Each of a gripper's two jaws has a cross-piece that joins its upright bars to the sliding carrier above. The carrier's underside is the datum; its M8 screws come down at 62 and 108 mm to either side of the middle, 10 mm behind the cross-piece's inner face. On the cross-piece's inner face stand the uprights and, between them, bracing gussets, all with M8 threads 20, 60 and 100 mm below the datum. On the front jaw the uprights are at 0 and ±125 mm, and the gussets at ±33 and ±92. On the rear jaw the uprights are at ±33 and ±125, and the gussets at 0 and ±92. The outer uprights are 50 mm wide. The bundle pushes each jaw outward with up to 5,000 N, as low as 440 mm below the datum. Bundles and hands brush past. 600 a year.

Both jaws use the same three heights, and on each the uprights and gussets fill the same seven columns. One pattern of 21 holes therefore serves both jaws, and none stays empty.

The push makes 5,000 x 0.44 = 2.2 kN m. Over the 80 mm between top and bottom rows that is 28 kN, about 9 kN for each of three uprights. It crosses 33 mm to the next gusset, where each of these rows has a strip 40 mm high, less its 9 mm hole. At 20 mm thickness that bends the plate with roughly 145 MPa, about 60% of the 240 MPa at which 6061-T6 yields.

The 20 mm also leaves room for M8 threads in the top edge, where the carrier's screws enter. The plate is 300 mm wide, out to the outer uprights' edges, and 120 mm high, 20 mm past the lowest screws.

It is milled from stretched 6061-T651 plate, and its inner face is skimmed flat, because that face lines up the uprights. Cast tooling plate won't do: it commonly yields at little over 100 MPa. The lower corners have 12 mm radii and the edges round both faces are chamfered, for hands and board. The two short edges at the top corners stay sharp, but lie against the carrier.

The part in CadQuery (millimetres):

```python
"""Jaw band, the cross-piece, drawn lying flat: X across the jaw from its middle, Y up from the carrier's underside, inner face at Z = 0."""

import cadquery as cq

EDGE_BREAK = 0.5
CLEAR = {3: 3.4, 4: 4.5, 5: 5.5, 6: 6.6, 8: 9, 10: 11, 12: 13.5, 16: 17.5, 20: 22}  # ISO 273
BAND = (300, 120, 20)
BAND_SCREWS = (-108, -62, 62, 108)
STILE_Y, STILE_HOLES = 125, [(0, -z) for z in (20, 60, 100)]
GUSSET_Y = (-92, -33, 33, 92)


def break_edges(plate, size=EDGE_BREAK):
    """Chamfers a plate all round, on both faces."""
    return plate.faces("|Z").edges().chamfer(size)


def thread_depth(screw):
    return 2 * screw + 4


BAND_EDGE = cq.Plane(origin=(0, 0, -BAND[2] / 2), xDir=(1, 0, 0), normal=(0, 1, 0))


def band_screws(columns=(-STILE_Y, 0, STILE_Y, *GUSSET_Y)):
    return [(at, y) for at in sorted(columns) for _, y in STILE_HOLES]


band = (
    cq.Workplane("XY")
    .moveTo(0, -BAND[1] / 2)
    .rect(*BAND[:2])
    .extrude(-BAND[2])
    .edges("|Z and <Y")
    .fillet(12)
)
band = break_edges(band)
band = (
    band.copyWorkplane(cq.Workplane("XY"))
    .pushPoints(band_screws())
    .hole(CLEAR[8])
    .copyWorkplane(cq.Workplane(BAND_EDGE))
    .pushPoints([(x, 0) for x in BAND_SCREWS])
    .hole(8, thread_depth(8))
)

result = band
```
